Five cold air exchangers at about 3 °C stand in a row inside one insulated enclosure, in a room at up to 35 °C, and this part closes the side where their air tanks come out; 60 are needed a year. The side is 1,451.5 mm long and 525 mm high; measured from its lower front corner, tanks 193 mm wide and 220 mm high, with 12 mm corner radii, pass through at heights 130 and 395 mm, centred 185 mm along and then every 280 mm. A 22 mm copper pipe belonging to each exchanger passes at height 250 mm, first 45.5 mm along and then every 280 mm; tanks and pipes are already in place when the side is closed. So are two headers, 219 mm steel pipes that run along the side 120 mm outside it, each bolted to one row of tanks. The tanks have their full size at the exchangers and taper by 0.7 mm a side over the first 20 mm outward.

Room air that reaches the cold metal would drip, so the sheet must be vapour tight and fit closely. I use closed-cell foam, 20 mm thick. With 0.04 W/mK, its outer face stays about 6 K under a 35 °C room, so it remains dry up to roughly 70 % humidity.

The ten tank openings are 190 x 217 mm, 3 mm smaller than the tanks each way. They leave 48 mm of foam between the two rows and 21.5 mm along the top and bottom, so the sheet handles as one piece until it is fitted. The five pipe holes are 21.5 mm, half a millimetre tight, to grip the copper.

Openings of the tanks' own size don't grip: at the outer face they stand 0.7 mm off the tapered tanks all round, so the side is not vapour tight. The smaller openings are 1.6 mm tight at the outer face and 3 mm at the inner one.

The pipes are already there, so the sheet is slit from each pipe hole straight down to the lower edge. The headers keep it from sliding over the tanks, so it is also cut from top to bottom through the middle of each upper and lower pair of tank openings. The six strips go down behind the headers, bent past the tanks and opened round the pipes, and every cut is glued shut. The slits and cuts are made with a knife at fitting and take no foam away, so the model below shows the sheet before them. Laser cutting makes all the openings in one pass without a cutting die.

CAD program (FreeCAD, mm):

```python
"""Port insulation."""

import FreeCAD as App
import Part
from FreeCAD import Vector

MODULE_PITCH, MODULE_Z = 280, 190
MODULE_X = [850 + MODULE_PITCH * i for i in range(5)]
MODULE_V = 485
COVER = 8
LAYER = 15
PARTING = 1
LAYERS = 11
STACK = 2 * COVER + LAYERS * LAYER + (LAYERS + 1) * PARTING
FOOT = (30, 40)
TANK_END = (STACK + 2 * FOOT[0], 105)  # an exchanger's widest part, along the row, and its depth
TANK = (STACK, 220, 70)
TANK_R = 12
DRAIN_BOSS = (30, 15)
FOAM = 20
GRIP = 0.5
TANK_GRIP = 3  # more than the 1.4 by which the tanks taper through the foam
JACKET_X = (665, MODULE_X[-1] + TANK_END[0] / 2 + FOAM)  # one closed jacket round the five modules
INLET, OUTLET = (MODULE_X[-1], 565), (1384, 300)  # the second numbers are the heights of the upper and lower tanks; the first are not used here
LIQUID = (22, 1)
TAIL_Z = 420
ELBOW_OUT = 28
PORT_OUT = DRAIN_BOSS[1] + ELBOW_OUT
PORT_X = [x - STACK / 2 - PORT_OUT for x in MODULE_X]


def at(x, z):
    """A cabinet x and z as a point on the foam."""
    return Vector(x - JACKET_X[0], z - MODULE_Z + FOAM, 0)


PORTS = [at(x, z) for _, z in (INLET, OUTLET) for x in MODULE_X]

JACKET_H = MODULE_V + 2 * FOAM

pocket_w, pocket_h = TANK[0] - TANK_GRIP, TANK[1] - TANK_GRIP
pocket = Part.makeBox(pocket_w, pocket_h, FOAM, Vector(-pocket_w / 2, -pocket_h / 2, 0))
pocket = pocket.makeFillet(TANK_R, [e for e in pocket.Edges if e.BoundBox.ZLength > FOAM / 2])
pockets = [pocket.translated(p) for p in PORTS]
holes = [Part.makeCylinder((LIQUID[0] - GRIP) / 2, FOAM, at(x, TAIL_Z)) for x in PORT_X]

# one piece until it is slit and cut with a knife at fitting
foam = Part.makeBox(JACKET_X[1] - JACKET_X[0], JACKET_H, FOAM).cut(holes + pockets)

result = foam
Part.show(result)
```
